A tilting camera looks out through the dome of an underwater hull. It hangs between two cheeks at the free end of a long electronics tray. This is the starboard cheek; it carries the tilt sensor.

Datums are the tilt axis, which crosses the hull's axis, and the hull's middle plane.

- The camera and its hubs are 60 mm wide and turn between the cheeks.
- Sensor, on the outer side: 6 mm shaft on the tilt axis, two M3 screws 15 mm above and below it.
- A connector block, 62 mm long, spans the cheeks. Its M3 screw is 10 mm aft of the axis and 54 mm above.
- Tray top: 56 mm below the axis. M4 screws come up through it 20 and 40 mm aft, 12 mm from the middle.
- The hull's mouth is a 150 mm round bore, from the axis to 12.8 mm aft. The tray slides through it and must not lift there afterwards.
- Load: a 0.2 kg camera. Five a year.

One bent sheet can be cheek, foot and hold-down together. I use 4 mm 5052-H32, laser cut and folded once. That thickness takes M3 and M4 threads directly, so no nuts are needed inside the hull.

The cheek's inner face stands 31 mm from the middle. This fits the 62 mm connector block and leaves 1 mm beside the camera's hub. The foot turns inward under the camera and takes the two tray screws. An 8 mm hole clears the sensor's shaft.

Above the camera the cheek narrows to a horn, 12 mm wide at its tip, which ends 66 mm above the tilt axis. Its outer top corner is √(35² + 66²) = 74.7 mm from the hull's axis, 0.3 mm under the mouth's bore. A fold can miss its height by 0.3 to 0.5 mm, which would use up that gap. So the horn is cut 0.5 mm long, and its top is filed after folding to 122 mm above the foot's underside. Then the tray can slide, but its free end can't rise. The horn also carries the connector block's screw.

The rest of the outline is cut away fore and aft.

CAD program (FreeCAD, mm):

```python
"""Starboard camera bracket."""

import math

import FreeCAD as App
import Part
from FreeCAD import Vector

CLEAR = {2: 2.4, 3: 3.4, 4: 4.5, 5: 5.5, 6: 6.6, 8: 9}
THROAT_D = 150
TRAY_T = 2
TRAY_DROP = 58
FORK_W, FORK_T, FORK_SCREWS = 70, 4, [(x, y) for x in (-40, -20) for y in (-12, 12)]
TILT_EARS = [(0, -15), (0, 15)]
ROOF_SOCKET_X = -10
ROOF_SOCKET_Z = 54
Y, Z = Vector(0, 1, 0), Vector(0, 0, 1)


def outline(*corners):
    """A closed face through corners (x, y, z) or (x, y, z, radius), the first one sharp."""
    points = [Vector(*corner[:3]) for corner in corners]
    edges = []
    last = points[0]
    for i in range(1, len(points)):
        point = points[i]
        if len(corners[i]) == 3:
            edges.append(Part.LineSegment(last, point).toShape())
            last = point
            continue
        radius = corners[i][3]
        back = (points[i - 1] - point).normalize()
        ahead = (points[(i + 1) % len(points)] - point).normalize()
        half = back.getAngle(ahead) / 2
        reach = radius / math.tan(half)
        start, end = point + back * reach, point + ahead * reach
        middle = point + (back + ahead).normalize() * (radius / math.sin(half) - radius)
        edges.append(Part.LineSegment(last, start).toShape())
        edges.append(Part.Arc(start, middle, end).toShape())
        last = end
    edges.append(Part.LineSegment(last, points[0]).toShape())
    return Part.Face(Part.Wire(edges))


def bores_y(d, spots):
    """Cutters along Y, right across the fork, at spots (x, z)."""
    return [Part.makeCylinder(d / 2, 2 * FORK_W, Vector(x, -FORK_W, z), Y) for x, z in spots]


hand = -1

horn = round(((THROAT_D / 2) ** 2 - (FORK_W / 2) ** 2) ** 0.5 - 0.5)
side, floor = hand * (FORK_W - FORK_T) / 2, TRAY_T - TRAY_DROP
outer, inner = side + hand * FORK_T / 2, side - hand * FORK_T / 2

# Folded strip, with an inside radius of FORK_T
x = -15 - 80 / 2
strip = outline(
    (x, 3 * hand, floor),
    (x, outer, floor, 2 * FORK_T),
    (x, outer, horn + 2),
    (x, inner, horn + 2),
    (x, inner, floor + FORK_T, FORK_T),
    (x, 3 * hand, floor + FORK_T),
).extrude(Vector(80, 0, 0))

# Side outline
y = -FORK_W
blank = outline(
    (-50, y, floor),
    (-10, y, floor),
    (-10, y, floor + 16),
    (14, y, -20, 6),
    (14, y, 22, 6),
    (ROOF_SOCKET_X + 6, y, 22, 4),
    (ROOF_SOCKET_X + 6, y, horn, 2),
    (ROOF_SOCKET_X - 6, y, horn, 2),
    (-50, y, 0, 6),
).extrude(Vector(0, 2 * FORK_W, 0))

piece = strip.common(blank)

holes = bores_y(8, [(0, 0)])
holes += bores_y(3, TILT_EARS)
holes += bores_y(CLEAR[3], [(ROOF_SOCKET_X, ROOF_SOCKET_Z)])
holes += [Part.makeCylinder(4 / 2, FORK_T, Vector(x, y, floor), Z) for x, y in FORK_SCREWS]

result = piece.cut(holes).removeSplitter()
Part.show(result)
```
